- 48 of these, evenly spaced round an upright axis, form the floor and wall of an autoclave's lift-out basket. That makes 14,400 a year.
- Datum: the basket's axis and the top of its two floor hoops. These are of 5 mm wire, with mean radii of 45 and 150 mm, and each rib lies across both.
- Five wall hoops surround the ribs, all with their inner faces at radius 186.4 mm. Four have their centres at heights of 45, 89, 133 and 177 mm. The top one, of 8 mm wire, is centred at 221 mm.
- Every crossing is resistance welded.
- The basket must take a flat-bottomed pail 320 mm across, or full litre bottles of 1.6 kg each. One bottle may rest on only two ribs, midway between the floor hoops.
- No end of a rib may stick up above the top hoop and catch hands or wrapping.
- It meets steam at 134 °C, spilt saline and 70% ethanol, and is rinsed after spills.

Each rib is one L of 3 mm 304 wire, bent once, so floor and wall need no joint between them. 304 stands steam and ethanol. Hot salt can pit it, which is why the rinsing matters.

The bottle sets the wire size. Two ribs share 15.7 N over the 105 mm between hoops: 7.85 × 105 / 4 = 206 N mm, or 78 MPa in 3 mm wire. In 2 mm wire it would be about 260 MPa, enough to bend soft 304 for good.

The floor leg starts at radius 38 mm, inside the inner hoop, and the wall stands at radius 185 mm. That leaves 367 mm clear across the basket for the 320 mm pail. The bend has a mean radius of 8 mm, so the floor is straight out to 177 mm: the pail stands flat and every weld falls on straight wire.

The upper end stops 2 mm above the top hoop's centre. It is fully backed for welding and stays 2 mm below the hoop's top.

The model, in build123d:

```python
"""Basket rib. Z is the basket's axis; z = 0 is the middle of the floor leg's wire, 1.43 mm above the top of the floor hoops."""

from math import radians, sin, tan
from build123d import *

BASKET_R = 185
BASKET_H = 220
RIB_D = 3
RIB_PATH = [(38, 0, 0), (BASKET_R, 0, 0), (BASKET_R, 0, BASKET_H + 2)]


def rounded(points, closed=False):
    """A wire through (corner, radius) pairs."""
    runs = []
    for k, (b, r) in enumerate(points):
        if not r:
            runs.append([b])
            continue
        u, v = (points[k - 1][0] - b).normalized(), (points[(k + 1) % len(points)][0] - b).normalized()
        half = radians(u.get_angle(v)) / 2
        runs.append([b + u * r / tan(half), b + (u + v).normalized() * r * (1 / sin(half) - 1), b + v * r / tan(half)])
    edges = []
    for run, after in zip(runs, runs[1:] + runs[:closed]):
        edges += [Edge.make_three_point_arc(*run)] if len(run) > 1 else []
        edges.append(Edge.make_line(run[-1], after[0]))
    return Wire(edges)


def route(points, r):
    return rounded([(Vector(p), r * (0 < k < len(points) - 1)) for k, p in enumerate(points)])


def swept(path, d, wall=0):
    """Wire, or tube with that wall, along a path."""
    section = Face(Wire.make_circle(d / 2), [Wire.make_circle(d / 2 - wall)] if wall else [])
    ends = [Plane(path @ k, z_dir=path % k) * section for k in (0, 1)]
    if not wall:
        return Solid.sweep(ends[0], path)
    return Solid(Shell(ends + [face for wire in ends[0].wires() for face in Shell.sweep(wire, path).faces()]))


result = swept(route(RIB_PATH, 8), RIB_D)
```
